- Hollow shaft that carries and turns a robot's tool. 500 a year.
- Datum: the wrist's ball-joint plane; heights along the axis.
- Tool face at −126, to ISO 9409-1-40-4-M6: spigot 50, recess 25, four M6 on 40, a 6 mm dowel.
- Seals: 50 × 72 × 8 from −120, 28 × 40 × 7 from +1.
- Bearings: 50 × 65 × 7 from −107, 30 × 42 × 7 from −12.
- Bevel gear: bore 35, from −94 to −66.6, keyway for an 8 × 7 key, held by a 35 mm circlip.
- Inside: a fixed tube, 20 mm outside, down to −60. Its flange lies over the shaft at +11.
- 25 N m peak, 6 kg tool, 670 rpm.
- Lower end hosed down, middle in oil.

Two lip seals run on this shaft and its flange gets wet, so it is 420 stainless, hardened to 48 HRC and ground wherever it fits or seals.

A 22 mm bore clears the fixed tube by 1 mm all round. From the tool end, the outside is 50 mm for flange, seal and bearing, up to a 54 mm collar. Above that it steps down to 35 mm for the gear, then to 30 and 28 mm for the upper bearing and seal. Gear and upper bearing therefore go on from the top, and the lower bearing from below against the collar.

The flange spigot and the lower seal share one 50 mm diameter, which saves a step and a grinding pass.

The keyseat is 4 mm deep, which leaves 2.5 mm over the bore. The key carries 25 / 0.0175 = 1.4 kN. The shaft ends at +10, 1 mm under the tube's flange.

The model, in build123d:

```python
"""Output flange shaft."""

from functools import cache
from math import atan, cos, radians, sin, tan
from build123d import *

WRIST_R = 100  # wrist axis to each lower ball line
LEAD, TIGHT = 0.5, 0.01  # lead-in chamfers and broken edges; interference of pins and bearing rings
PITCH = {4: 0.7, 5: 0.8, 6: 1, 8: 1.25, 10: 1.5, 12: 1.75}
THREAD = {4: 11, 5: 11, 6: 14, 8: 16, 12: 24}  # usual depths in aluminium
CASING_TOP = 8
FLANGE_Z, FLANGE_D, FLANGE_SCREW_R, FLANGE_RECESS, FLANGE_DOWEL, WRIST_BORE = -126, 50, 20, 25, 6, 22  # ISO 9409-1-40-4-M6
FLANGE_THREAD, DOWEL_DEPTH, RECESS_DEPTH = 11, 8, 6
LOW_BEARING = (50, 65, 7)
LOW_BEARING_Z = -107
TOP_BEARING = (30, 42, 7)
TOP_BEARING_Z = -12
TOP_SEAL = (28, 40, 7)
GEAR_BORE = 35
GEAR_SEAT = -94
GEAR_KEY = (22, 8, 7)
GEAR_TIGHT = 0.02
KEY_DEPTHS = (4, 3.3)  # depths of DIN 6885; the key is one size under, as the shaft is hollow
MODULE = 2
PINION_TEETH = 10
GEAR_TEETH = 50
SHAFT_ANGLE = 30
WRIST_RATIO = GEAR_TEETH / PINION_TEETH
PINION_CONE = atan(sin(radians(SHAFT_ANGLE)) / (WRIST_RATIO + cos(radians(SHAFT_ANGLE))))
GEAR_CONE = radians(SHAFT_ANGLE) - PINION_CONE
CONE_L = MODULE * GEAR_TEETH / 2 / sin(GEAR_CONE)
GEAR_HEEL = CONE_L * cos(GEAR_CONE) - WRIST_R / tan(radians(SHAFT_ANGLE))
GEAR_CLIP = (33, 1.6)
UP, DOWN = (Align.CENTER, Align.CENTER, Align.MIN), (Align.CENTER, Align.CENTER, Align.MAX)
FLIP = Rot(180, 0, 0)


def polar(r, angle):
    return r * cos(radians(angle)), r * sin(radians(angle))


def circle_of(r, count, start=0):
    return [polar(r, start + k * 360 / count) for k in range(count)]


def on(points, z, frame=Location(), flip=False):
    """Places on a face at height z of a frame; their z points out of the face."""
    return [frame * Pos(x, y, z) * (FLIP if flip else Location()) for x, y in points]


FLANGE_SCREWS = circle_of(FLANGE_SCREW_R, 4, 45)
FLANGE_PIN = (FLANGE_SCREW_R, 0)
GEAR_KEY_SEAT = Pos(GEAR_BORE / 2 - KEY_DEPTHS[0], 0, (GEAR_SEAT + GEAR_HEEL) / 2) * Rot(0, 90, 0)


def disc(d, z0, z1, mode=Mode.ADD):
    with Locations((0, 0, min(z0, z1))):
        Cylinder(d / 2, abs(z1 - z0), align=UP, mode=mode)


def holes(places, d, depth):
    with Locations(*places), Locations((0, 0, 0.5)):
        Cylinder(d / 2, depth + 0.5, align=DOWN, mode=Mode.SUBTRACT)


def tap_drill(d, pitch=None):
    return round(d - (pitch or PITCH[d]) + 0.01, 1)


def tapped(places, d, depth=None):
    """Blind threads, with two pitches of core hole under them."""
    depth = depth or THREAD[d]
    core, end = tap_drill(d) / 2, -depth - 2 * PITCH[d]
    hole = turned([(0, 0.5), (0, end), (core, end), (core, -depth), (d / 2, -depth), (d / 2, 0.5)])
    with Locations(*places):
        add(hole, mode=Mode.SUBTRACT)


def turned(profile):
    """A solid of revolution about z from (radius, z) corners."""
    with BuildPart() as part:
        with BuildSketch(Plane.XZ):
            with BuildLine():
                Polyline(*profile, close=True)
            make_face()
        revolve(axis=Axis.Z)
    return part.part


def lead_in(part, *rims, size=LEAD):
    """Chamfers the round edges about z that are given as (diameter, z)."""
    rounds = part.edges().filter_by(GeomType.CIRCLE)
    chamfer([e for e in rounds for d, z in rims if abs(e.radius - d / 2) < 0.04 and (e.arc_center - Vector(0, 0, z)).length < 0.01], size)


def groove(root, outside, z0, z1):
    add(make_ring(min(root, outside), max(root, outside), z1 - z0).moved(Pos(0, 0, z0)), mode=Mode.SUBTRACT)


def keyseat(floor, key):
    with BuildSketch(Plane(floor), mode=Mode.PRIVATE) as slot:
        SlotOverall(*key[:2])
    extrude(slot.sketch, key[2], mode=Mode.SUBTRACT)


@cache
def make_ring(bore, outside, length):
    with BuildPart() as ring:
        disc(outside, 0, length)
        disc(bore, 0, length, Mode.SUBTRACT)
    return ring.part


collar, top = LOW_BEARING_Z + LOW_BEARING[2], CASING_TOP + 2
with BuildPart() as shaft:
    disc(FLANGE_D - 0.03, FLANGE_Z, LOW_BEARING_Z - 1)
    disc(LOW_BEARING[0] + TIGHT, LOW_BEARING_Z - 1, collar)
    disc(LOW_BEARING[0] + 4, collar, collar + 3)
    disc(GEAR_BORE + 5, collar, GEAR_SEAT)
    disc(GEAR_BORE + GEAR_TIGHT, GEAR_SEAT, GEAR_HEEL + 5)
    disc(TOP_BEARING[0] + 3, GEAR_SEAT, TOP_BEARING_Z)
    disc(TOP_BEARING[0] + TIGHT, TOP_BEARING_Z, TOP_BEARING_Z + TOP_BEARING[2] + 1)
    disc(TOP_SEAL[0], TOP_BEARING_Z, top)
    disc(WRIST_BORE, FLANGE_Z, top, Mode.SUBTRACT)
    disc(FLANGE_RECESS, FLANGE_Z, FLANGE_Z + RECESS_DEPTH, Mode.SUBTRACT)
    lead_in(shaft, (FLANGE_D, FLANGE_Z), (FLANGE_RECESS, FLANGE_Z), (TOP_SEAL[0], top), (WRIST_BORE, top), (GEAR_BORE, GEAR_HEEL + 5), (TOP_BEARING[0], TOP_BEARING_Z + TOP_BEARING[2] + 1))
    groove(GEAR_CLIP[0], GEAR_BORE + 1, GEAR_HEEL, GEAR_HEEL + GEAR_CLIP[1])
    keyseat(GEAR_KEY_SEAT, GEAR_KEY)
    tapped(on(FLANGE_SCREWS, FLANGE_Z, flip=True), 6, FLANGE_THREAD)
    holes(on([FLANGE_PIN], FLANGE_Z, flip=True), FLANGE_DOWEL, DOWEL_DEPTH)

result = shaft.part
```
